Please design the stiffener for the feet of a heavy floor track. Each foot is a plate 20 thick, 220 long and 100 deep, welded flat against the upright side of a box beam. The datum is the corner where the foot's top meets the beam; a weld bead runs along it.

Two jack screws pass through the foot 62 mm out from the beam, 52 mm to each side of the foot's middle. Their nuts are 30 mm across flats and need a spanner. The foot carries up to 22 kN, shared by two stiffeners, one near each end. On one side of the track a ledge 30 mm deep overhangs the feet, 76 mm above their top. Each track has 16 feet, so we need 4,800 stiffeners a year.

Each stiffener takes 11 kN at 62 mm, or 0.68 kN m, where it meets the beam. A flat triangle standing on edge does this with the least steel, and a laser cuts it complete from 10 mm S235.

It is 90 long, nearly the foot's full depth, and 74 high, which passes 2 mm under the ledge. The inner corner is cut off by 10 mm, so that it clears the weld bead. That leaves 64 mm of height at the beam: 682,000 / (10 x 64² / 6) = 100 MPa, without counting the foot plate.

The outer end keeps a nose 20 mm high, because a sharp tip would burn away under the weld. The top has a 20 mm flat before the slope starts. One outline serves both ends of every foot, as the plate has no hand.

CAD program (CadQuery, mm):

```python
"""Gusset."""

import cadquery as cq

GUSSET_W = 90
GUSSET_H = 74
GUSSET_T = 10
GUSSET_NOSE = 20


def make_gusset():
    return (
        cq.Workplane("XY")
        .polyline([(10, 0), (GUSSET_W, 0), (GUSSET_W, GUSSET_NOSE), (GUSSET_NOSE, GUSSET_H), (0, GUSSET_H), (0, 10)])
        .close()
        .extrude(GUSSET_T)
    )


result = make_gusset()
```
